Where a fibre cable meets its plug, the pulling yarn and the jacket must be clamped for good on a metal stem. This part does the clamping.

- Stem, with x from the plug's tip: 3 mm across from x = 68.2 to 72.2, tapering to 2 mm at x = 73, then straight to x = 76.
- The yarn, 0.1 mm thick when pressed, covers the 3 mm length. The jacket, 0.4 mm thick when pressed, covers the 2 mm length.
- It must first slide over the 3 mm cable and the spread yarn.
- A rubber boot with a bore of about 3.7 mm is then stretched over it.
- It holds 125 N of cable pull, between 0 and 70 °C.
- Fitted at a bench, in one stroke.
- 200,000 a year.

One stroke of a press can close a soft metal tube, so the ring is brass C260, sawn 7.8 mm long from 4.5 x 0.4 mm tube. The 3.7 mm bore slips over the 3 mm cable with 0.35 mm a side for the yarn.

A stepped die closes it to two diameters, because yarn and jacket need different room. Over the yarn the bore becomes 3.2 mm, over the jacket 2.8 mm, with a short cone between that follows the stem. As the tube shrinks its wall thickens, to about 0.45 mm over the yarn and 0.5 mm over the jacket if its length stays the same, which leaves the outside at 4.1 and 3.8 mm. Both are larger than the boot's bore, so the boot grips. The program draws the wall at 0.48 mm throughout, or 4.16 and 3.76 mm outside. A die cut to 4.16 mm would leave the yarn about 0.14 mm of room instead of 0.1 mm, so the die is cut to 4.1 and 3.8 mm.

The step also keeps the ring from sliding forward when the boot is pushed over it, since its narrow end can't pass the barrel. How much pull the yarn bears before it slips has to be tested.

The part in FreeCAD (millimetres):

```python
"""Crimp ring."""

import FreeCAD as App
import Part
from FreeCAD import Vector

cable_d = 3
barrel_end = 72.2
spigot_x = 73
spigot_d = 2
anchor_end = 76
yarn_t = 0.1
jacket_t = 0.4
ring_x = 68.2
ring_wall = 0.48
stem = [(ring_x, cable_d / 2), (barrel_end, cable_d / 2), (spigot_x, spigot_d / 2), (anchor_end, spigot_d / 2)]
sheath = [(x, r + (yarn_t if x < spigot_x else jacket_t)) for x, r in stem]
ring = [(x, r + ring_wall) for x, r in sheath]
inside = sheath
outside = ring

profile = [Vector(x, r, 0) for x, r in inside + outside[::-1]]
face = Part.Face(Part.makePolygon(profile + profile[:1]))
sleeve = face.revolve(Vector(0, 0, 0), Vector(1, 0, 0), 360)

result = sleeve
Part.show(result)
```
